- Forms the end of a floor-wiping roller: it carries the roller in its bearing and, at one end, takes the drive. The same piece must serve at both ends.
- Datum: the end of the roller's foam; outward is positive.
- Roller tube: 25 mm outside, 22 mm bore, ending 0.5 mm inside the datum.
- Ball bearing: bore 8 mm, 5 mm wide, its inner ring starting 29 mm out.
- Toothed pulley: bore 10 mm, between 7 and 27 mm out, with an M3 set screw at 23 mm.
- Torque: 1 N m, 2.2 N m at peak, at 30 rpm. The belt pulls with up to 115 N.
- Two a year, for a wet floor with detergent.

Everything here is round and on one axis, so the stub is turned from 6061-T6 bar. It steps down outward, so pulley and bearing slide on from the free end.

A plug, 21.9 mm across and 15 mm long, is bonded into the tube with 0.05 mm of room all round. The bond covers over 900 mm², so the peak torque shears it with only 0.2 MPa. A 25 mm collar, 2 mm thick, covers the tube's end. The half millimetre left there lets the roller be set to length as the glue cures.

The shaft is 10 mm for the pulley up to 29 mm out, where a shoulder stops the bearing. The journal is 8.006 mm, a light press, and 6 mm long. A milled flat, 0.5 mm deep and 8 mm long, sits under the set screw, so that its burr can't jam the pulley. At the other end the flat stays unused.

CAD program (CadQuery, mm):

```python
"""Roller stub."""

import cadquery as cq

BEARING_688 = (8, 16, 5, 10.6)
JOURNAL_FIT = 0.006
FLAT_DEPTH = 0.5
BUSH_FLANGE = 1
HUB_L = 7
BAY_L = 890
ROLLER_L = 830
TUBE_D = 25
TUBE_WALL = 1.5
STUB_PLUG, STUB_COLLAR, STUB_D, STUB_JOURNAL, STUB_FLAT = 15, 2, 10, 6, 8
STUB_L = (BAY_L - ROLLER_L) / 2 - BUSH_FLANGE
ROLLER_PULLEY_AT = 441.5
PLUG_R, JOURNAL_R = TUBE_D / 2 - TUBE_WALL - 0.05, (BEARING_688[0] + JOURNAL_FIT) / 2  # the plug is bonded into the tube
STUB_PROFILE = [(PLUG_R - 0.8, -STUB_PLUG), (PLUG_R, 0.8 - STUB_PLUG), (PLUG_R, 0), (TUBE_D / 2, 0), (TUBE_D / 2, STUB_COLLAR), (STUB_D / 2, STUB_COLLAR), (STUB_D / 2, STUB_L),
                (JOURNAL_R, STUB_L), (JOURNAL_R, STUB_L + STUB_JOURNAL - 0.5), (JOURNAL_R - 0.5, STUB_L + STUB_JOURNAL)]
STUB_GRUB = ROLLER_PULLEY_AT - HUB_L / 2 - ROLLER_L / 2

stub = (
    cq.Workplane("XZ")
    .polyline([(0, -STUB_PLUG), *STUB_PROFILE, (0, STUB_L + STUB_JOURNAL)])
    .close()
    .revolve(360, (0, 0), (0, 1))
    .cut(cq.Workplane("XY", origin=(0, STUB_D / 2, STUB_GRUB)).box(STUB_D, 2 * FLAT_DEPTH, STUB_FLAT))
)

result = stub
```
